The base stands on a steel bench and holds the drive that turns a six-axis arm. Datum: bench plane and upright joint axis, x toward the cables.

- Bench: M12 bolts at (±93, ±93); 8 mm dowels at x = 135 and −116.
- Drive: enters from above and seats at height 125 in a Ø170 bore. Twelve M6 screws on Ø158 enter 11 mm. Its Ø116 body and wiring hang down to height 21.
- Turning link: Ø188, from height 151 up.
- Connector plate: 120 × 80 mm, upright at x = 152, centred at height 52. It needs a 92 × 54 window and six M4 screws, at 0 and ±53 across, ±33 up.
- A breather (M16) and a battery holder (M20) go through the wall.

A hand must reach the wiring from below. The arm above gives up to 800 N·m of tilt; 52 kg rest on top. Wet dust, IP67. We need 100 a year.

A hollow body with a box on its side suits a sand casting round one core. Milling it from solid would waste some 20 kg of aluminium. A356 gives sound walls of 8 mm, and mainly foot, seat and connector face are milled, apart from holes.

The foot is 240 mm square and 14 mm thick, spot-faced to 12 under the bolts. Tilt toward a corner loads a bolt with 800 / 0.263 = 3.0 kN, which is little for M12. One dowel has a round hole and the other a slot, open at the foot's edge. If the slot's inner end lay right at the dowel, their distance could run over, but not under: dowels that stand a few hundredths too close would keep the base from going on. So the slot reaches 0.5 mm further in, to x = −111.5; that leaves 1.5 mm to the floor plate's recess.

The body narrows from Ø238 to Ø233 as draft. Under the seat stands a land 18 mm thick, because the M6 holes are drilled almost 16 mm deep.

The underside is open to Ø194 for a hand. A recess of Ø220, 6 mm deep, takes a floor plate. Its 18 M4 screws stand 36 mm apart, so that a thin plate still presses on its gasket between them.

The model, in CadQuery:

```python
"""Base."""

import cadquery as cq


class Sizes(dict):
    """A named set of sizes. Round things are given by their radius, but screws, dowels, pins and the foot bolts' spot face by their diameter."""

    def __getattr__(self, name):
        return self[name]


ZERO_MARKS = Sizes(S=0)  # where the ticks of each joint meet at its zero
TICK = Sizes(width=1.5, depth=4)
LARGE = Sizes(housing=58)
CAP = 8
PITCH = {4: 0.7, 6: 1}
CLEAR = {12: 13.5}
SIZE40 = Sizes(motor=LARGE, length=38, outer=85, outer_top=8 + 4 + 22, sink=25, land=18, fix_screws=(12, 79, 6, 45))
STOCK = 2
PRINT = 25
SHOULDER = Sizes(radius=94)
BASE = Sizes(foot=120, corner=45, foot_height=14, bottom=119, top=116.5, height=150, bolts=93, wall=8, floor=110, floor_depth=6, opening=97, floor_screws=103.5, floor_pitch=20,
             box=152, box_half=62, box_height=96, window=(92, 54), window_height=52, plate=(120, 80), plug_height=92, plug_angle=232,
             collar=106, step=2, spot_face=25, bolt_seat=12, pin=8, pin_slot=-116, pin_hole=135, cell_height=50, cell_angle=90)
BASE_SEAT = (0, 0, BASE.height - SIZE40.sink)


def spun(points):
    """A half section (radius, height) turned about Z."""
    return cq.Workplane("XZ").polyline(points).close().revolve(360, (0, 0, 0), (0, 1, 0))


def drilled(d, depth):
    """A blind hole from z = 0 down, with the point of a 140 degree drill."""
    return spun([(0, 0), (d / 2, 0), (d / 2, -depth), (0, -depth - 0.182 * d)])


def tapped(d, engaged):
    """A blind thread for a screw that goes in so far."""
    pitch = PITCH[d]
    thread, core = round(engaged + 1.5 * pitch + 0.3, 1), round((d - pitch) * 10 + 0.01) / 10
    depth = round(thread + 2 * pitch, 1)
    return spun([(0, 0), (d / 2, 0), (d / 2, -thread), (core / 2, -thread), (core / 2, -depth), (0, -depth - 0.182 * core)])


def placed(tool, points):
    """The tool at each point of a workplane."""
    return points.eachpoint(lambda loc: tool.val().moved(loc), True)


def rounded_plate(length, width, corner):
    return cq.Sketch().rect(length, width).vertices().fillet(corner)


def port(radius, height, angle, d):
    """A flat spot on the skin with a hole through the wall."""
    origin = (radius, 0, height)
    spot = cq.Workplane("YZ", origin=origin).circle(15).extrude(5)
    hole = cq.Workplane("YZ", origin=origin).circle(d / 2).extrude(-12)
    return spot.union(hole).rotate((0, 0, 0), (0, 0, 1), angle)


b, j = BASE, SIZE40

# skin
body = spun([(0, 0), (b.bottom, 0), (b.top, b.height - 5), (b.top - 5, b.height), (0, b.height)])
foot = (
    cq.Workplane("XY")
    .placeSketch(
        rounded_plate(2 * b.foot, 2 * b.foot, b.corner),
        rounded_plate(2 * b.foot - 1, 2 * b.foot - 1, b.corner - 0.5).moved(cq.Location(cq.Vector(0, 0, b.foot_height))),
    )
    .loft()
)
box = (
    cq.Workplane("XY", origin=(b.box / 2, 0, 0))
    .rect(b.box, 2 * (b.box_half + 4))
    .workplane(offset=b.box_height)
    .rect(b.box, 2 * (b.box_half + 2))
    .loft()
)
body = body.union(foot).union(box)

# room
land = b.height - j.sink - j.land
inner = b.top - b.wall
room = spun([(0, -PRINT), (b.opening, -PRINT), (b.opening, 19), (inner + 2, 26), (inner, b.height - 11), (j.outer + 8, b.height - 11), (j.outer + 7, land + 4),
             (j.outer + 3, land), (0, land)])
box_room = (
    cq.Workplane("XY", origin=(0, 0, 21))
    .box(b.box - 14, 2 * (b.box_half - 6), b.box_height - 7 - 21, centered=(False, True, False))
)
rim, back = j.motor.housing, -j.length - CAP - 2
seat_core = spun([(0, j.sink + PRINT), (j.outer - STOCK, j.sink + PRINT), (j.outer - STOCK, STOCK), (rim - STOCK, STOCK), (rim - STOCK, -8), (rim + 1.5, -9), (rim + 1.5, back), (0, back)])
body = body.cut(room.union(box_room).union(seat_core.translate(BASE_SEAT)))

# collar
body = body.cut(cq.Workplane("XY", origin=(0, 0, b.height - b.step)).circle(b.top).circle(b.collar).extrude(b.step))

# seat of the drive
bore, opening = j.outer + 0.02, j.motor.housing + 0.1
seat = spun([(0, j.sink), (bore + 0.5, j.sink), (bore, j.sink - 0.5), (bore, 0), (opening + 0.5, 0), (opening, -0.5), (opening, -10), (0, -10)])
body = body.cut(seat.translate(BASE_SEAT))
count, radius, d, length = j.fix_screws
body = body.cut(placed(tapped(d, length - j.outer_top), cq.Workplane("XY", origin=BASE_SEAT).polarArray(radius, 180 / count, 360, count)))

# a zero mark, engraved in the top face across the rim of the link that turns above it
tick = (
    cq.Workplane("XY", origin=(SHOULDER.radius + 1.5, 0, b.height))
    .placeSketch(rounded_plate(5 + TICK.width, TICK.width, TICK.width / 2 - 0.01))
    .extrude(-TICK.depth)
    .rotate((0, 0, 0), (0, 0, 1), ZERO_MARKS.S)
)
body = body.cut(tick)

# floor; its screws stand close, so that the thin plate presses on its gasket all round
body = body.cut(cq.Workplane("XY").circle(b.floor).extrude(b.floor_depth))
floor_screw = tapped(4, 7).rotate((0, 0, 0), (1, 0, 0), 180)
body = body.cut(placed(floor_screw, cq.Workplane("XY", origin=(0, 0, b.floor_depth)).polarArray(b.floor_screws, 10, 360, 360 // b.floor_pitch)))

# foot bolts
body = (
    body.copyWorkplane(cq.Workplane("XY", origin=(0, 0, b.foot_height)))
    .rarray(2 * b.bolts, 2 * b.bolts, 2, 2)
    .cboreHole(CLEAR[12], b.spot_face, b.foot_height - b.bolt_seat)
)

# a slot in the foot's edge and a reamed hole opposite it take the bench's two dowels
room = 0.5  # past the dowel, whose distance from the other may run under as well as over
pin_slot = (
    cq.Workplane("XY", origin=(b.pin_slot - b.pin + room, 0, 0))
    .placeSketch(rounded_plate(3 * b.pin, b.pin + 0.02, b.pin / 2))
    .extrude(b.floor_depth)
)
pin_hole = drilled(b.pin + 0.01, 10).rotate((0, 0, 0), (1, 0, 0), 180).translate((b.pin_hole, 0, 0))
body = body.cut(pin_slot).cut(pin_hole)

# window and the screws of its plate
plate_at = (b.box, 0, b.window_height)
window = cq.Workplane("YZ", origin=plate_at).placeSketch(rounded_plate(*b.window, 10)).extrude(-15)
plate_screws = cq.Workplane("YZ", origin=plate_at).rarray(b.plate[0] / 2 - 7, b.plate[1] - 14, 3, 2)
body = body.cut(window).cut(placed(tapped(4, 8), plate_screws))

# plug and cell
body = body.cut(port(b.top - 1, b.plug_height, b.plug_angle, 16))
body = body.cut(port(b.top, b.cell_height, b.cell_angle, 20))

result = body
```
